Six air tubes come to a tank cover from a control stand and go on to the machine from there. They need a fixed place to plug in.

Each line has a bulkhead union with an M14 x 1 body, a head and a nut of 17 flats, and a push-in end on both sides. Four are for 8 mm tube and two for 6 mm. The tubes should run level with the cover. Datum: the cover's flat top and the midpoint between two M5 threads in it, 88 apart. The line through those threads runs across the tubes.

At 6.3 bar an open 8 mm line pushes with 32 N and a 6 mm line with 18 N; take all six at once. Boots, spray and hosing down are part of its life. Make ten a year, cheaply.

One strip of sheet, bent once, gives an upright wall for the unions and a foot for the screws. Laser and press brake need no tooling of their own. Stainless 304 needs no coating in the wet.

The wall is 140 wide and 52 high. Six holes of 14.5 stand 22 apart, which leaves 5 between the flats of neighbouring nuts. They are 36 above the cover, so the tubes clear the foot and its screw heads.

The two M5 holes lie 12 in front of the wall's middle, each midway between two unions, so a hex key passes down between their bodies.

All six lines push with 4 × 32 + 2 × 18 = 164 N. At 36 high that is 5.9 Nm on the bend. In sheet 2 thick and 140 wide it makes 5900 × 6 / (140 × 2²) = 63 MPa, well under the yield of 304.

The part in CadQuery (millimetres):

```python
"""Air panel. Origin on the cover's top, under the middle of the wall's thickness; the midpoint between the two M5 threads is at x = 12."""

import cadquery as cq

CLEAR = {3: 3.4, 4: 4.5, 5: 5.5, 6: 6.6, 8: 9, 10: 11, 16: 17.5}
PANEL_T = 2
PANEL_W = 140
PANEL_FOOT = 20
PANEL_H = 52
UNION_Z = 36
UNION_HOLE = 14.5
UNION_PITCH = 22
PANEL_SCREWS = [(12, k * UNION_PITCH) for k in (-2, 2)]
UNIONS = [UNION_PITCH * (k - 2.5) for k in range(6)]


def bent_section(foot, height, thickness):
    """Side view of a wall that turns at an inner radius of one thickness."""
    half = thickness / 2
    bend_x = half + thickness
    bend_z = 2 * thickness
    return (
        cq.Workplane("XZ")
        .moveTo(foot, 0)
        .lineTo(bend_x, 0)
        .tangentArcPoint((-half, bend_z), relative=False)
        .lineTo(-half, height)
        .lineTo(half, height)
        .lineTo(half, bend_z)
        .tangentArcPoint((bend_x, thickness), relative=False)
        .lineTo(foot, thickness)
        .close()
    )


screw_holes = (
    cq.Workplane("XY")
    .pushPoints(PANEL_SCREWS)
    .circle(CLEAR[5] / 2)
    .extrude(PANEL_T)
)
union_holes = (
    cq.Workplane("YZ")
    .workplane(offset=-PANEL_T / 2)
    .pushPoints([(y, UNION_Z) for y in UNIONS])
    .circle(UNION_HOLE / 2)
    .extrude(PANEL_T)
)

result = (
    bent_section(PANEL_FOOT, PANEL_H, PANEL_T)
    .extrude(PANEL_W / 2, both=True)
    .cut(screw_holes)
    .cut(union_holes)
)
```
